- Carries a robot's computer and at the same time keeps the battery below it from jumping in a van.
- Datum: the computer's middle, on the shelf's top face; x left, y rearward, in mm.
- Computer: 0.62 kg, 18 W, stands on top, M4 screws at (±77, ±18) driven from above.
- Shelf: M4 threads at (±139, -32) and (±139, 40). Between them it is open for the battery, x ±121, from y -24 rearward.
- Battery: 7.5 kg, its middle at (0, 50), in cradles that keep it upright; its top 7 mm below the shelf's top face, with two foam pads, 12 x 60 and 10 thick before they are squeezed, at (±100, 8).
- Cables come up through the shelf at x -132 to -110, y 4 to 32.
- Room: x ±150, y -56 to 52.
- Load: 3 g upward. Number: 1,500 a year.

A flat plate across the battery's opening does both jobs. It is 292 x 91 mm, laser-cut from 2 mm galvanised sheet with no bends.

At 3 g the battery pushes up with 221 N, half on each pad, 39 mm inside the screws. With the computer's share, the bending is about 4,850 N mm. The section left at the computer's holes is 80 x 2 mm, which gives 4,850 / 53 or about 90 MPa. The strip behind the cable notch is worse off: it is 18 mm wide, and its screw pulls with about 65 N, 23 mm from the notch's end, which gives 1,500 / 12 or up to 125 MPa. Both are acceptable for this sheet, and the foam softens the blow first. The battery's middle lies 42 mm behind the pads, so its cradles must stop it tipping.

The foam pads are squeezed as the plate is screwed down, so the battery cannot rattle either.

The left and right ends differ only by a notch on the right, 26 mm wide, for the cables. It reaches in from the edge, so the plate can be lifted out past cables that stay in place.

The computer's holes are 5.4 mm for pressed-in M4 nuts, as 2 mm is too thin to thread. The nuts sit on the underside, clear of the pads. Once the parts above are off, the computer comes out with its tray by four screws.

CAD program (CadQuery, mm):

```python
"""Computer tray.

The origin is on the floor under the robot's middle; the brief's datum lies at (0, -128, 288).
"""

import cadquery as cq

SHEET = 2
BEND_R = 2
FRAME_X = 150
SHELF_Z = 286
SHELF_TOP = SHELF_Z + SHEET
TRAY_Y, TRAY_SCREWS = (-171, -80), [(x, y) for x in (-139, 139) for y in (-160, -88)]  # the tray closes the front of the battery's opening in the shelf
COMPUTER_AT = (0, -128)
COMPUTER_SCREWS = [(COMPUTER_AT[0] + x, COMPUTER_AT[1] + y) for x in (-77, 77) for y in (-18, 18)]
M4 = 4.5
CLINCH = {3: 4.2, 4: 5.4, 5: 6.4}  # holes for self-clinching nuts and standoffs


def plate(u0, u1, v0, v1, r):
    """Sheet with rounded corners, lying on the shelf."""
    return (
        cq.Workplane("XY", origin=(0, 0, SHELF_TOP))
        .center((u0 + u1) / 2, (v0 + v1) / 2)
        .rect(u1 - u0, v1 - v0)
        .extrude(SHEET)
        .edges("|Z")
        .fillet(r)
    )


edge = FRAME_X - SHEET - BEND_R
tray = (
    plate(-edge, edge, *TRAY_Y, 4)
    .cut(plate(-edge - 10, -116, -124, -98, 6))  # cable way
    .faces(">Z")
    .workplane(origin=(0, 0, 0))
    .pushPoints(TRAY_SCREWS)
    .hole(M4)
    .pushPoints(COMPUTER_SCREWS)
    .hole(CLINCH[4])
)

result = tray
```
